A compressor's 60 kg motor stands on two rubber mounts, and this part joins them. The motor is also flanged to the compressor, which has mounts of its own, so the motor's torque stays inside the drive.

Origin on the deck, midway between the two mounts; x along the motor shaft, y across, in mm.
- Mounts: Ø50, 30 high, at y ±162, each with an M10 thread on top.
- Motor feet: M10 bolts at x ±89, y ±108. The feet are 132 below the shaft, which must lie 167 above the deck.
- Room across: a wall at y −215, sound lining at y 216. The drive shakes, and must touch neither these nor the deck.
- Surroundings: warm cabinet air with some oil mist.
- Quantity: 600 a year.

The mounts stand 54 mm further out than the motor's feet, so the plate has to carry the weight sideways. Each mount takes 60 × 9.81 / 2 = 294 N, which makes 16 N m.

Strength is easy here, but the plate should also be much stiffer than the rubber. I fold 5 mm S235 into a channel, 240 mm along the shaft and 380 mm across, with its two flanges running from mount to mount. The flanges raise the second moment of area from 2,500 mm⁴ for the flat plate to about 62,000 mm⁴. Over the whole channel, stress from the weight is then about 6 MPa. Near the mounts it is higher, as the flanges lie 115 mm to either side, too far to help much over a lever of 54 mm. I take a strip of flat web alone, widening at 45° from the 22 mm bolt head to 130 mm at the motor's feet: 16 N m / 542 mm³ makes about 30 MPa, and S235 yields at 235 MPa. At its mean width of 76 mm, where its second moment is 792 mm⁴, this strip bends by 294 × 54³ / (3 × 210,000 × 792) = 0.09 mm. The rubber, with a modulus of about 4 MPa, sinks by 294 × 30 / (4 × 1,963) = 1.1 mm, so the plate is still some twelve times stiffer.

The flanges point down, beside the mounts, where the space is free. They end 5 mm above the deck, which leaves room for the rubber to sink. Across, the plate stays at least 25 mm from both neighbours.

Six 11 mm holes take the M10 bolts, four for the motor and two for the mounts. The thickness of 5 mm puts the shaft at its height without shims.

CAD program (FreeCAD, mm):

```python
"""Motor plate. Here z = 0 is its underside, on top of the mounts, 30 above the deck."""

import FreeCAD as App
import Part
from FreeCAD import Vector

CLEAR = {3: 3.4, 4: 4.5, 5: 5.5, 6: 6.6, 8: 9, 10: 11, 12: 13.5}  # ISO 273 clearance holes
MOTOR_X = 330
MOTOR_FEET = [(x, z) for x in (-108, 108) for z in (-89, -267)]
BRACKET_T = 5
MOTOR_PLATE_X, MOTOR_MOUNT_Y = 152, 162


def fillet_bends(shape, x, z, radius):
    """Round the two long edges at -x and x, at height z."""
    centres = [Vector(-x, 0, z), Vector(x, 0, z)]
    edges = [e for e in shape.Edges if any(e.CenterOfMass.isEqual(c, 1e-4) for c in centres)]
    return shape.makeFillet(radius, edges)


half = MOTOR_MOUNT_Y + 28

# Bent sheet: the inside radius is BRACKET_T
path = [(120, -25), (120, BRACKET_T), (-120, BRACKET_T), (-120, -25)]
inside = [(-120 + BRACKET_T, -25), (-120 + BRACKET_T, 0), (120 - BRACKET_T, 0), (120 - BRACKET_T, -25)]
points = [Vector(x, -half, z) for x, z in path + inside]
section = Part.Face(Part.makePolygon(points + points[:1]))
plate = section.extrude(Vector(0, 2 * half, 0))
plate = fillet_bends(plate, 120 - BRACKET_T, 0, BRACKET_T)
plate = fillet_bends(plate, 120, BRACKET_T, 2 * BRACKET_T)

# Holes for the motor's feet and for the mounts
screws = [(MOTOR_X - MOTOR_PLATE_X + z, x) for x, z in MOTOR_FEET]
screws += [(0, side * MOTOR_MOUNT_Y) for side in (-1, 1)]
holes = [Part.makeCylinder(CLEAR[10] / 2, BRACKET_T + 2, Vector(x, y, -1)) for x, y in screws]

result = plate.cut(holes)
Part.show(result)
```
